This part closes the top of a gel imaging cabinet and carries its camera. Positions are from the camera's vertical axis.

The steel walls below are 508 mm wide outside, with 25 mm front corners. Their front face is 131 mm ahead of the axis. The rear cover's outer face is 202.5 mm behind it, and the cover's top edge must be sheltered from drips.

A light shield's tube, 56 mm in diameter, reaches down through the part at the axis, and 50 mm filter rings are dropped through the same opening. The camera bracket has four M4 screws on an 88 mm square, centred 7 mm ahead of the axis. Camera and lens weigh 0.6 kg. A filter deck of about 2 kg hangs below from M3 screws 33 mm ahead and 145 mm behind, 211 mm to either side.

Gloved hands wipe the top and its edges with water and ethanol, so nothing may stand proud at the deck screws. Yearly need: 300.

A flat plate does the job: S235 steel, laser cut, then milled along its top edge and countersunk. It is welded to the walls and powder coated, so no light passes the joint.

Thickness follows from the top face. A flush M3 head needs a sink (6.72 − 3.4)/2 = 1.66 mm deep, which would go right through 1.5 mm sheet. The edge that hands wipe is rounded to 2 mm, which also needs more than 2 mm of plate. At 3 mm both fit, and the plate weighs 0.508 × 0.334 × 3 × 7.85 = 4 kg.

The plate follows the walls' outline in front. At the rear it runs out to 202.5 mm, flush with the cover's outer face, so a spill drips past the seam and not into it.

The port is 58 mm: 1 mm clear all round the shield's tube, and wide enough for a 50 mm filter ring. Four 5.4 mm holes take clinch nuts for the bracket from below.

CAD program (OpenSCAD, mm):

```openscad
// Roof. It reaches over the rear cover, so that spills drip past the seam.

$fn = 96;

WIDTH = 508;
DEPTH = 381;
TOP = 683;
FOOT_H = 10;
LEAN = 7;
REAR = 201;
CORNER_R = 25;
T = 1.5;
ROOF_T = 3;
ROOF_R = 2;
DOOR_T = 26;
KNUCKLE = 7;
BASE_X = -7;
BASE_PITCH = 88;
PORT_D = 58;
DECK_HOLES_X = [-33, 145];
DECK_HOLES_Y = 211;
M3_CLEAR = 3.4;
M3_SINK = 6.72;
CLINCH_M4 = 5.4;
CEILING = TOP - ROOF_T;
SLOPE = tan(LEAN);
COS = cos(LEAN);
FRAME_X = DOOR_T + KNUCKLE;
FRONT_X = REAR - DEPTH - FRAME_X / COS;
ROOF_X = FRONT_X + (CEILING - FOOT_H) * SLOPE;
BACK = REAR + T;
eps = 0.01;

function both(size) = [-size / 2, size / 2];

// Round corner of the plate, with its top edge rounded by ROOF_R.
module corner(r) {
    rotate_extrude()
        polygon(concat(
            [[0, 0], [r, 0]],
            [for (a = [0 : 5 : 90])
                [r - ROOF_R + ROOF_R * cos(a), ROOF_T - ROOF_R + ROOF_R * sin(a)]],
            [[0, ROOF_T]]
        ));
}

module plate() {
    hull()
        for (side = [-1, 1]) {
            translate([ROOF_X + CORNER_R, side * (WIDTH / 2 - CORNER_R), 0])
                corner(CORNER_R);
            translate([BACK - 2 * T, side * (WIDTH / 2 - 2 * T), 0])
                corner(2 * T);
        }
}

module drill(d) {
    translate([0, 0, -eps])
        cylinder(d = d, h = ROOF_T + 2 * eps);
}

// Clearance hole with a 90 degree countersink in the top face.
module countersunk_hole() {
    sink = (M3_SINK - M3_CLEAR) / 2;
    drill(M3_CLEAR);
    translate([0, 0, ROOF_T - sink])
        cylinder(r1 = M3_CLEAR / 2, r2 = M3_SINK / 2 + eps, h = sink + eps);
}

module roof() {
    translate([0, 0, CEILING])
        difference() {
            plate();
            drill(PORT_D);
            for (x = both(BASE_PITCH), y = both(BASE_PITCH))
                translate([BASE_X + x, y, 0])
                    drill(CLINCH_M4);
            for (x = DECK_HOLES_X, y = both(2 * DECK_HOLES_Y))
                translate([x, y, 0])
                    countersunk_hole();
        }
}

roof();
```
